On the rear end of a servo motor's shaft, a glass code disc and a small ring magnet must turn with the shaft, and the same part has to clamp the rear bearing's inner ring. Taking the bearing's rear face as z 0, the shaft end is 7.995 mm thick, stands out 3.1 mm and has an M3 thread in its centre; the hole round it is 18 mm wide up to z 1.5; the disc, 26 mm outside, 15 mm bore and 0.6 mm thick, lies at z 5.9, and a sensor starts at z 7.9. The magnet, 12 x 6 x 2 mm and magnetised across, is read from behind, so its field must not be diverted; the disc is shifted by up to 0.1 mm to centre it, then bonded, speeds reach 7,150 rpm, and 100,000 are needed a year.

The magnet's field must reach its reader, which rules out magnetic steel. Aluminium 6061-T6 leaves the field alone and turns quickly from bar, with the bore and the face that meets the bearing cut in one chucking so that the hub runs true.

The 8 mm bore is 3.5 mm deep and the shaft stands out only 3.1 mm, so 0.4 mm stays free. An M3 screw through the 1.3 mm floor therefore presses the hub on the bearing's ring and never bottoms on the shaft. Its head sits inside the magnet, so the screw must be A4 stainless: ordinary steel there would divert the field.

The body is 16 mm, 1 mm clear of the hole round it. Behind that hole it widens to a 19.5 mm flange, which gives the disc a flat ledge for the glue. The spigot inside the disc is 14.7 mm, and its 0.15 mm of play all round covers the 0.1 mm of centring. The magnet lies in a 12.1 mm recess, 2 mm deep, flush with the hub's end at z 6.8.

The model, in CadQuery:

```python
"""Encoder hub. Here z runs rearward from the motor's mounting face, so the bearing's rear face, z 0 in the brief, lies at z 51.5."""

import cadquery as cq

REAR_BEARING, REAR_BEARING_Z = (12, 28, 8, 17.1), 43.5  # 6001, clamped on both rings
REAR_BEARING_END = REAR_BEARING_Z + REAR_BEARING[2]
HUB_Z, HUB_D, HUB_BORE, HUB_BORE_END, HUB_HOLE = REAR_BEARING_END, 16, 8, 55, 3.2  # its screw draws it onto the bearing's inner ring
HUB_FLANGE_D, HUB_FLANGE_Z, HUB_SPIGOT_D = 19.5, 56.4, 14.7
TURN_MAGNET, TURN_MAGNET_Z, TURN_MAGNET_SEAT = (6, 12, 2), 56.3, 12.1  # for the turn counter: bore, outside, thickness
HUB_END = TURN_MAGNET_Z + TURN_MAGNET[2]
DISC_Z = 57.4

HUB_BODY = [(HUB_D / 2 - 0.3, HUB_Z), (HUB_D / 2, HUB_Z + 0.3), (HUB_D / 2, HUB_FLANGE_Z), (HUB_FLANGE_D / 2, HUB_FLANGE_Z)]
HUB_FACE = [(HUB_SPIGOT_D / 2 - 0.3, HUB_END), (HUB_SPIGOT_D / 2, HUB_END - 0.3), (HUB_SPIGOT_D / 2, DISC_Z), (HUB_FLANGE_D / 2, DISC_Z)]

bore, hole, seat = HUB_BORE / 2, HUB_HOLE / 2, TURN_MAGNET_SEAT / 2
hub = (
    cq.Workplane("XZ")
    .polyline([(bore + 0.3, HUB_Z), *HUB_BODY, *HUB_FACE[::-1], (seat, HUB_END), (seat, TURN_MAGNET_Z), (hole, TURN_MAGNET_Z),
               (hole, HUB_BORE_END), (bore, HUB_BORE_END), (bore, HUB_Z + 0.3)])
    .close()
    .revolve(360, (0, 0, 0), (0, 1, 0))
)

result = hub
```
